Under the floor deck of a small rail robot a side wheel turns on a 624 bearing. This piece carries that bearing below the deck.

- Datum: the bearing's upper face; z up along the axle.
- The deck's underside is at z = 11. The deck is 3 mm thick, with a 4.5 mm hole on the axle; an M4 × 8 screw comes down through it.
- The bearing is 5 mm wide with a 4 mm bore; an M4 × 10 screw comes up through it. Only its inner ring, 6.9 mm across, may be touched.
- The wheel turns round this piece: it has an 11 mm hole, and its top is at z = 3.
- A cover under the deck leaves a 12 mm wide slot here.
- Side load at the bearing: up to 175 N, either screw tight.
- Dry, indoors; 10 needed a year.

The piece is a short cantilever, 175 N at the bearing's middle and the deck 13.5 mm above. That is 2.4 N m at the deck, so the upper end needs a broad foot and the lower end a slim nose.

The nose is 6.5 mm across, which touches the inner ring only. The foot is 10 mm across and 6 mm long; it passes the cover's slot with 1 mm on each side and ends 2 mm above the wheel. Tipping on the foot's edge pulls the deck screw with 2,400 / 5 = 480 N, which an M4 takes.

One M4 thread runs right through the 11 mm length. Each screw enters by 5 mm, so their ends stay 1 mm apart. The weakest section is the nose where it meets the foot: 175 × 7.5 mm on a 6.5 mm tube with a 4 mm bore is 57 MPa. I turn it from 303 stainless, which cuts cleanly and holds a thread better than aluminium.

The model, in CadQuery:

```python
"""Steady bush."""

import cadquery as cq

LOWER_DECK = -86
ROLLER_BEARING = (4, 13, 5)
BUSH_D = 6.5
STEADY_BOTTOM = -102
STEADY_FOOT_D = 10
STEADY_FOOT_L = 6
STEADY_BUSH_L = LOWER_DECK - STEADY_BOTTOM - ROLLER_BEARING[2]

bush = (
    cq.Workplane("XY")
    .circle(BUSH_D / 2)
    .extrude(STEADY_BUSH_L)
    .faces(">Z")
    .workplane()
    .circle(STEADY_FOOT_D / 2)
    .extrude(-STEADY_FOOT_L)
    .faces(">Z")
    .workplane()
    .hole(4)  # M4 through: one screw holds it to the deck, another holds the wheel
)

result = bush
```
